Needed: the small gear of a pair that tilts a vacuum tool through 90° and back, many times a shift.

- Mating wheel: 53 teeth, module 3, 20° pressure angle, 25 mm wide, centres 112.5 mm apart.
- Shaft: 30 mm, with a key 8 x 7 x 28 mm.
- On one side lies a ball bearing whose inner ring is 49 mm outside. Only that ring may be touched. The wheel's teeth lie 5 to 30 mm from its face.
- On the other side a locknut, 45 mm outside, clamps the gear against the ring.
- Torque: up to 73 N·m, when the tool is blocked close to upright.
- Grease only, behind a guard. 60 a year.

The centre distance fixes the teeth: 2 x 112.5 / 3 = 75, less 53, leaves 22. At the 33 mm pitch radius, 73 N·m is 2.2 kN. Over 25 mm of shared width that bends the teeth to about 90 MPa.

The flanks are the harder case. I estimate 650 MPa of contact pressure, always on the same few teeth, which is more than I would put on soft C45. So the blank is turned and broached, the teeth are hobbed and induction hardened, and the bore is ground last.

The teeth are 30 mm wide and overlap the wheel by 2 and 3 mm, so small errors in position cost no contact. A 48 mm hub, 2 mm high, presses on the inner ring alone. The keyway leaves more than 10 mm of steel under the teeth. Each tooth is 0.15 mm thin, for running play.

CAD program (CadQuery, mm):

```python
"""Pinion. z = 0 is the locknut's side; the hub meets the bearing's face at z = 32."""

import math
import cadquery as cq

TILT_NUT_D = 30
TILT_SHOULDER = 48
MODULE = 3
PINION_TEETH = 22
BACKLASH = 0.15
PINION_W = 30
PINION_HUB_H = 2
KEYWAY_HUB = 3.3
KEYWAY_W = 8.06


def polar(r, angle):
    return r * math.cos(math.radians(angle)), r * math.sin(math.radians(angle))


def gear(teeth):
    """Involute teeth of 20 degrees, one of them on the x axis."""
    pitch, pressure = MODULE * teeth / 2, math.radians(20)
    base, tip, root = pitch * math.cos(pressure), pitch + MODULE, pitch - 1.25 * MODULE

    def half_tooth(r):
        roll = math.acos(min(base / r, 1))
        return math.degrees((math.pi * MODULE / 2 - BACKLASH) / (2 * pitch) + math.tan(pressure) - pressure - math.tan(roll) + roll)

    start = max(base, root)
    radii = [start + (tip - start) * k / 5 for k in range(6)]
    shape = cq.Workplane("XY").moveTo(*polar(root, -half_tooth(start)))
    for middle in (360 * k / teeth for k in range(teeth)):
        rising = [polar(r, middle - half_tooth(r)) for r in radii]
        falling = [polar(r, middle + half_tooth(r)) for r in reversed(radii)]
        if start > root:
            shape = shape.lineTo(*rising[0])
        shape = (
            shape.spline(rising[1:], includeCurrent=True)
            .threePointArc(polar(tip, middle), falling[0])
            .spline(falling[1:], includeCurrent=True)
        )
        if start > root:
            shape = shape.lineTo(*polar(root, middle + half_tooth(start)))
        shape = shape.threePointArc(
            polar(root, middle + 180 / teeth),
            polar(root, middle + 360 / teeth - half_tooth(start)),
        )
    return shape.close()


hub = cq.Workplane("XY", origin=(0, 0, PINION_W)).circle(TILT_SHOULDER / 2).extrude(PINION_HUB_H)
bore = cq.Workplane("XY").circle(TILT_NUT_D / 2 + 0.01).extrude(PINION_W + PINION_HUB_H)
keyway = cq.Workplane("XY").box(
    TILT_NUT_D / 2 + KEYWAY_HUB, KEYWAY_W, PINION_W + PINION_HUB_H, centered=(False, True, False)
)

pinion = gear(PINION_TEETH).extrude(PINION_W).union(hub).cut(bore).cut(keyway)

result = pinion
```
